Nurses push and steer a 177 kg cart by two handles, one on each side of its rear top corner. On a 10° ramp the cart pulls with 300 N, so 150 N on each.

Coordinates are (y, z) in the side view, from the floor under the column. The cart's end wall is at y -630. Its corner has a radius of 150 mm about (-480, 687), and the top is at z 840 where the handle ends. Behind the skin stands a rib, 10 mm thick. From it three M5 screws, 50 mm long, come outward from heads at (-595, 625) pointing to -y, (-563, 770) pointing up and back at 45°, and (-445, 805) pointing up. They cross about 35 mm before they leave the cart.

A gloved hand must fit through and find no sharp edge. Keep within 150 mm of the end wall. We need 20 a year.

A bent tube would need welded feet to suit the cart's corner. At 20 a year I mill the whole loop from 6061 plate, so that grip and mounting are one piece.

The outside is an arc of 187 mm radius about (-575, 765), which reaches 132 mm past the end wall. A 30 mm bar runs along this arc, and another lies against the cart's corner. Between them the opening is 100 mm at its widest, enough for a gloved hand. All long edges are rounded by 12 mm from both sides, which leaves the 30 mm bar nearly round.

The inner bar gives each M5 screw about 15 mm of thread in a blind hole, so nothing shows outside. For strength I take the grip as a round 30 mm bar with 150 N at 187 mm: 28 N m over 2,650 mm³ is 11 MPa. The size comes from the hand, not from the load.

CAD program (FreeCAD, mm):

```python
"""Loop handle, drawn in the side view: x here is the cart's y, y is its height z, and z runs across the cart from the middle of the bar."""

from math import sqrt, tan
import FreeCAD as App
import Part
from FreeCAD import Vector

X, Y, Z = Vector(1, 0, 0), Vector(0, 1, 0), Vector(0, 0, 1)
BASE_NEAR = -630
BASE_TOP = 862
BASE_CROWN = [(-130, BASE_TOP), (BASE_NEAR, 827, 150)]
HANDLE_AT, HANDLE_R, HANDLE_BAR, HANDLE_EDGE = (-575, 765), 187, 30, 12
HANDLE_BOLTS = [((-595, 625), -X), ((-563, 770), (Y - X).normalize()), ((-445, 805), Y)]


def crescent(r, gap, tip):
    """A slab between a circle and the base's rounded corner, gap clear of the base, with its two tips rounded."""
    at = Vector(*HANDLE_AT, 0)
    u, v, bend = BASE_CROWN[1]
    corner = Vector(u, v, 0)
    down = Vector(0, -1, 0)
    along = (Vector(*BASE_CROWN[0], 0) - corner).normalize()
    left, up = Vector(-1, 0, 0), Z.cross(along)

    def end(way, out):
        """Points on the base side, at the tip and on the circle."""
        h = (corner - at).dot(out) + gap + tip
        q = at + out * h + way * sqrt((r - tip) ** 2 - h ** 2)
        spoke = (q - at).normalize()
        return [q - out * tip, q + (spoke - out).normalize() * tip, at + spoke * r]

    low, high = end(down, left), end(along, up)

    # the base's corner, rounded about the same centre for every gap
    centre = corner + down * (bend / tan(down.getAngle(along) / 2)) - left * bend
    near = centre + left * (bend + gap)
    middle = centre + (left + up).normalize() * (bend + gap)
    far = centre + up * (bend + gap)

    edges = [
        Part.LineSegment(near, low[0]).toShape(),
        Part.Arc(*low).toShape(),
        Part.Arc(low[2], at + (Y - X).normalize() * r, high[2]).toShape(),
        Part.Arc(high[2], high[1], high[0]).toShape(),
        Part.LineSegment(high[0], far).toShape(),
        Part.Arc(far, middle, near).toShape(),
    ]
    face = Part.Face(Part.Wire(edges))
    face.translate(Vector(0, 0, -HANDLE_BAR / 2))
    return face.extrude(Vector(0, 0, HANDLE_BAR))


def handle_loop():
    loop = crescent(HANDLE_R, 0, HANDLE_EDGE + 1).cut(crescent(HANDLE_R - HANDLE_BAR, HANDLE_BAR, 7))
    rims = [e for e in loop.Edges if abs(abs(e.CenterOfMass.z) - HANDLE_BAR / 2) < 1e-3]
    return loop.makeFillet(HANDLE_EDGE, rims)


p = handle_loop()
for spot, way in HANDLE_BOLTS:
    p = p.cut(Part.makeCylinder(5 / 2, 54, Vector(*spot, 0), way))

result = p
Part.show(result)
```
